The rear cabinet of our machine-tending vehicle needs a roof that also forms its sloping front. Coolant drips from the arm onto it, and none may get inside.

Datum: vehicle centre line, mid-length and floor; y runs to the rear. The sheet steel side walls have their inner faces at ±338.5 mm and the rear wall at y = 598.5, with 18.5 mm corner radii inside. The roof is 800 mm high back to front as far as y = 145. From there the slope falls to y = 25 at height 650, where it meets the edge of the deck's 4 mm steel sheet. That joint must be tight from side to side.

The arm's foot, 200 mm across, comes through at y = 360. A rubber edge trim there needs a 3 mm gap. Four M5 posts, cut to suit, stand at ±140 mm about the foot. A 22 mm emergency stop sits on the slope, at x = 280 and 88 mm up from its foot. 100 a year.

A roof and slope in one sheet have no seam where coolant lands. I use 1.5 mm DC01, laser-cut, with two bends for roof and slope and a short lip. It is welded into the steel walls and powder coated with them.

The slope drops 150 mm over 120 mm, or 51 degrees, so liquid runs off it. At its foot the sheet turns straight down for 14 mm. The deck sheet's 4 mm edge butts against this lip, which gives a flat face for an unbroken seal weld. A bare cut edge would leave the welder a corner to chase.

The hole for the foot is 206 mm, which leaves the trim its 3 mm all round. The four holes for the posts are 7 mm for M5, because the welded body won't hold its pitch exactly. Under bare screws they would let coolant in: the roof is level there, and an M5 button head, 9.5 mm across, covers the hole's edge by only 0.25 mm when the screw sits 1 mm off centre. So each screw gets a 15 mm washer under its head, bedded in sealant, which then still covers the edge by almost 3 mm. The stop button gets a 22.3 mm hole. The rear corners are rounded to 18.5 mm to lie in the walls.

CAD program (CadQuery, mm):

```python
"""Hood."""

import math
import cadquery as cq

HALF_W, HALF_L, CORNER_R = 340, 600, 20
DECK_Z = 650
CABINET_Z = 800
SLOPE_FOOT_Y, SLOPE_TOP_Y = 25, 145
SKIN = 1.5
BUTTON_HOLE = 22.3
SLOPE_STOP_X, SLOPE_STOP_UP = 280, 88
HOOD_LIP = 14
ARM_PLATE = 320
ARM_Y = 360
FOOT_D = 200
HOOD_SEAL_GAP = 3

WELD_PLAY = 2  # over the screw's size, in holes that meet a weldment
SLOPE = math.atan2(CABINET_Z - DECK_Z, SLOPE_TOP_Y - SLOPE_FOOT_Y)
SLOPE_STOP_PLANE = cq.Plane(
    origin=(SLOPE_STOP_X, SLOPE_FOOT_Y, DECK_Z),
    xDir=(1, 0, 0),
    normal=(0, -math.sin(SLOPE), math.cos(SLOPE)),
)
HOOD_R = 3


def make_hood():
    """The slope ends in a lip, which the deck rim is seal-welded to from side to side."""
    half, back = HALF_W - SKIN, HALF_L - SKIN
    lip_z = DECK_Z - HOOD_LIP

    # bends as (y, z), on the outer and the inner face of the sheet
    outer_top = (SLOPE_TOP_Y, CABINET_Z)
    outer_foot = (SLOPE_FOOT_Y, DECK_Z)
    inner_top = (SLOPE_TOP_Y + SKIN * math.tan(SLOPE / 2), CABINET_Z - SKIN)
    inner_foot = (SLOPE_FOOT_Y + SKIN, DECK_Z - SKIN * math.tan((math.pi / 2 - SLOPE) / 2))

    hood = (
        cq.Workplane("YZ")
        .polyline([
            (back, CABINET_Z), outer_top, outer_foot, (SLOPE_FOOT_Y, lip_z),
            (SLOPE_FOOT_Y + SKIN, lip_z), inner_foot, inner_top, (back, CABINET_Z - SKIN),
        ])
        .close()
        .extrude(half, both=True)
    )
    for (y, z), radius in (
        (outer_top, HOOD_R + SKIN),
        (outer_foot, HOOD_R + SKIN),
        (inner_top, HOOD_R),
        (inner_foot, HOOD_R),
    ):
        hood = hood.edges("|X").edges(cq.selectors.NearestToPointSelector((0, y, z))).fillet(radius)
    hood = hood.edges("|Z").edges(">Y").fillet(CORNER_R - SKIN)

    foot_hole = (
        cq.Workplane("XY", origin=(0, ARM_Y, CABINET_Z))
        .circle(FOOT_D / 2 + HOOD_SEAL_GAP)
        .extrude(-SKIN)
    )
    # covered by washers of 15, bedded in sealant
    screw_holes = (
        cq.Workplane("XY", origin=(0, ARM_Y, CABINET_Z))
        .rarray(ARM_PLATE - 40, ARM_PLATE - 40, 2, 2)
        .circle((5 + WELD_PLAY) / 2)
        .extrude(-SKIN)
    )
    stop_hole = (
        cq.Workplane(SLOPE_STOP_PLANE)
        .center(0, SLOPE_STOP_UP)
        .circle(BUTTON_HOLE / 2)
        .extrude(-SKIN)
    )
    return hood.cut(foot_hole).cut(screw_holes).cut(stop_hole)


result = make_hood()
```
